- Middle gear of the drive of a floor robot's side brush: it takes 5:1 from the motor and passes on 6.2:1.
- Datum: floor of the gear case; z up. It turns on a fixed 2 mm steel pin.
- Motor pinion: acetal, 12 teeth, module 0.5, shifted out by 0.3, at z 6.7 to 11.7.
- Output gear: acetal, 62 teeth, module 0.5, shifted in by 0.3, at z 2.3 to 6.2.
- Both turn about one axis, 18 from the pin.
- Bosses on case and lid leave z 2.9 to 11.6 along the pin.
- Speed 930 rpm. Output torque 0.03 N m, 0.15 N m stalled.
- Greased, closed case; 1,000 hours.
- 100,000 a year.

Both neighbours are acetal, so this gear is nylon: unlike plastics wear less on each other.

The 18 mm centres give the teeth: 60 to meet the motor's pinion, 10 to drive the output gear, both of module 0.5. The small one is shifted out by 0.3, which thickens its roots. Stalled, it carries 0.15 / 0.0155 = 9.7 N. Over 3.2 of shared face, with a form factor of 0.3, that is about 20 MPa.

The large wheel lies at z 7.0 to 10.5, 0.8 above the output gear that it overlaps. The pinion fills z 3.0 to 7.0, and a hub 5 across runs up to 11.4, so the gear has 0.3 of end play.

The wheel is recessed to a web of 1.6, close to the rim's thickness, so that it cools evenly and stays round. The gate sits in that recess, where its stub touches nothing. The bore is 2.2.

CAD program (build123d, mm):

```python
"""Side idler."""

import math
from build123d import *

THIN = 1.6
DRAFT = 1.0
SHIFT, BACKLASH = 0.3, 0.08
SIDE_TRAIN = ((0.5, 12, 60), (0.5, 10, 62))
GEAR_BORE = 2.2
SIDE_LAYERS = (3.0, 7.0, 10.5)
SIDE_RIM = 12.0
CUT = Mode.SUBTRACT


def polar(r, angle, x=0.0, y=0.0):
    return x + r * math.cos(math.radians(angle)), y + r * math.sin(math.radians(angle))


def disc(d, spot=(0, 0)):
    return Pos(*spot) * Face(Wire.make_circle(d / 2))


def spur(module, teeth, shift):
    """An involute gear of 20 degrees. A pinion (shifted out) has a tooth on +x, a wheel (shifted in) a gap."""
    pitch_r = module * teeth / 2
    base, root = pitch_r * math.cos(math.radians(20)), pitch_r + module * (shift - 1.25)
    tip, foot = pitch_r + module * (shift + (0.9 if shift > 0 else 1)), max(base, root)
    involute = lambda r: math.tan(math.acos(base / r)) - math.acos(base / r)
    half = lambda r: math.degrees((math.pi / 2 + 2 * shift * math.tan(math.radians(20)) - BACKLASH) / teeth + involute(pitch_r) - involute(r))
    flank, edges = (foot, (foot + tip) / 2, tip), []
    for k in range(teeth):
        at = (k + 0.5 * (shift < 0)) * 360 / teeth
        up, down = [polar(r, at - half(r)) for r in flank], [polar(r, at + half(r)) for r in flank[::-1]]
        then = at + 360 / teeth - half(foot)
        gap = [down[-1], *([polar(root, at + half(foot)), polar(root, then)] if root < foot else []), polar(foot, then)]
        edges += [Edge.make_three_point_arc(*up), Edge.make_line(up[-1], down[0]), Edge.make_three_point_arc(*down)]
        edges += [Edge.make_line(a, b) for a, b in zip(gap, gap[1:])]
    return Face(Wire(edges))


def prisms(outlines, z0, z1, draft=DRAFT, on=Plane.XY):
    """Outlines drawn at z0 and extruded to z1, narrowing by the draft."""
    solids = []
    for face in outlines if isinstance(outlines, list) else [outlines]:
        face, way = face if face.normal_at().Z > 0 else -face, Vector(0, 0, abs(z1 - z0))
        solid = Solid.extrude_taper(face, way, draft) if draft else Solid.extrude(face, way)
        solids.append(on.location * Pos(0, 0, z0) * (solid if z1 > z0 else solid.mirror(Plane.XY)))
    return solids


def rise(outlines, z0, z1, mode=Mode.ADD, draft=DRAFT, on=Plane.XY):
    """An extrusion with draft, in the piece that is being built."""
    add(prisms(outlines, z0, z1, draft, on), mode=mode)


def flat(outlines, z0, z1, mode=Mode.ADD, on=Plane.XY):
    """An extrusion without draft."""
    rise(outlines, z0, z1, mode, 0, on)


def make_gear(wheel, pinion, wheel_z, pinion_z, hub_z):
    """A wheel and the next stage's pinion in one, with a thin web, whose recess takes the gate."""
    away = wheel_z[0] if wheel_z[0] < pinion_z[0] else wheel_z[1]
    with BuildPart() as gear:
        flat(spur(wheel[0], wheel[2], -SHIFT), *wheel_z)
        web = wheel_z[1] - THIN if away == wheel_z[0] else wheel_z[0] + THIN
        flat(disc(wheel[0] * (wheel[2] - 3.1) - 3.4), away, web, CUT)
        flat(spur(pinion[0], pinion[1], SHIFT), *pinion_z)
        flat(disc(5), *hub_z)
        flat(disc(GEAR_BORE), -1, 15, CUT)
    return gear.part


foot, seam, top = SIDE_LAYERS

result = make_gear(SIDE_TRAIN[0], SIDE_TRAIN[1], (seam, top), (foot, seam), (seam, SIDE_RIM - 0.6))
```
